This part carries a drive wheel of an indoor robot and turns it. All distances run outward from the gearbox's mounting face.

The gearbox shaft is 14 mm in diameter and ends at 21 mm. Its 5 mm wide key runs from 6 to 20 mm and stands 2 mm proud. The gearbox's own nose ends at 2 mm. Two 6004 bearings (20 x 42 x 12) have their inner rings at 26 to 38 and 60 to 72 mm, with a 22 mm sleeve between these rings, in a 42 mm bore. An 8 mm spacer follows, then the wheel hub from 80 to 105 mm, with a 20 mm bore and a keyway for a 6 x 6 x 20 key. The hub must be drawn tight against the spacer from outside.

The tyre's middle is at 80 mm and its radius is 100 mm. It carries 260 N, with 180 N sideways in a tight turn. Peak torque is 25 N m. The gearbox must not carry the wheel's weight. Quantity: 40 a year.

Torque comes in from a 14 mm shaft and leaves through a 20 mm hub, with two bearings between. One turned piece of C45, 100 mm long, does it all, from 4 to 104 mm.

The worst bending is at the outer bearing: 260 × 14 + 180 × 100 = 21.6 N m, which gives 28 MPa in a 20 mm section. C45 takes that easily, so the bearings set the diameter. Their seats are 20.01 mm for a light press, and the hub's seat is 19.97 mm so that the wheel slides on. A 25 mm shoulder locates the inner bearing.

The gearbox end grows to 30 mm around a 14 mm socket, 19 mm deep, which leaves 2 mm free past the shaft's tip. Its keyway is a slot right through the wall and open at the end, so it can be milled and needs no broach. The axle ends 1 mm inside the hub's face, so a washer under an M8 end screw clamps the hub and not the axle.

The part in CadQuery (millimetres):

```python
"""Axle. It stands along z, which points outward; z = 0 is its inner end, 4 mm outside the gearbox's mounting face.
The sizes that end in _X, and half the track, run from the robot's middle; the gearbox's face is at 200."""

import cadquery as cq

WHEEL_W = 50
TRACK = 560
WEB_X = TRACK / 2
GEARBOX_X = 200
OUTPUT_D, OUTPUT_L, OUTPUT_KEY = 14, 21, 5
B6004 = (20, 42, 12, 27)
BEARING_X, BEARING_SPAN = 226, 34
AXLE_X, KEY_W, KEY_L, KEY_SUNK = 204, 6, 20, 3.5  # DIN 6885 A 6 x 6 x 20
END_THREAD = (8, 17)
CHAMFER = 0.5
PITCH = {2.5: 0.45, 3: 0.5, 4: 0.7, 5: 0.8, 6: 1, 8: 1.25, 10: 1.5}


def section(outside, inside=()):
    """The half section of a turned piece, from its (diameter, z) outside and inside, both from the low end up."""
    inside = list(inside) or [(0, outside[0][1]), (0, outside[-1][1])]
    return cq.Workplane("XZ").polyline([(d / 2, z) for d, z in [*outside, *inside[::-1]]]).close()


def plain(d, low, high, c=CHAMFER):
    """One diameter with a chamfer at each end; a negative chamfer for a bore."""
    return [(d - 2 * c, low), (d, low + abs(c)), (d, high - abs(c)), (d - 2 * c, high)]


def tapped(d, depth):
    """The room of a blind tapped hole from z = 0 down, with its deeper tap drill."""
    core, deep = tap_drill(d), depth + 3 * PITCH[d]
    outside = [(0, -deep - 0.3 * core), (core, -deep), (core, -depth), (d, -depth), (d, 0)]
    return section(outside, [(0, 0)]).revolve(360, (0, 0, 0), (0, 1, 0))


def tap_drill(d):
    return round(d - PITCH[d], 2) if d != 8 else 6.8


AXLE_SEAT, AXLE_STEP, AXLE_L = BEARING_X - AXLE_X, BEARING_X - AXLE_X + BEARING_SPAN + B6004[2], TRACK / 2 + WHEEL_W / 2 - 1 - AXLE_X
AXLE_OUTSIDE = [*plain(30, 0, AXLE_SEAT - 2), (25, AXLE_SEAT - 2), (25, AXLE_SEAT), (20.01, AXLE_SEAT), (20.01, AXLE_STEP), (19.97, AXLE_STEP + 0.5), (19.97, AXLE_L - 1), (18, AXLE_L)]  # k6 under the bearings
AXLE_SOCKET = OUTPUT_L - (AXLE_X - GEARBOX_X) + 2
KEY_Z, KEY_FLOOR = WEB_X - AXLE_X + 2 + KEY_L / 2, B6004[0] / 2 - KEY_SUNK


def make_axle():
    axle = section(AXLE_OUTSIDE).revolve(360, (0, 0, 0), (0, 1, 0))
    socket = section([(OUTPUT_D + 1, 0), (OUTPUT_D, CHAMFER), (OUTPUT_D, AXLE_SOCKET)]).revolve(360, (0, 0, 0), (0, 1, 0))
    keyway = cq.Workplane("YZ", origin=(KEY_FLOOR, 0, KEY_Z)).slot2D(KEY_L, KEY_W, 90).extrude(10)
    # takes the gearbox's key
    socket_keyway = (
        cq.Workplane("YZ", origin=(OUTPUT_D / 2 - 1, 0, 0))
        .slot2D(2 * (AXLE_SOCKET - 1), OUTPUT_KEY, 90)
        .extrude(10)
    )
    return (
        axle.cut(socket)
        .cut(tapped(*END_THREAD).translate((0, 0, AXLE_L)))
        .cut(keyway)
        .cut(socket_keyway)
    )


result = make_axle()
```
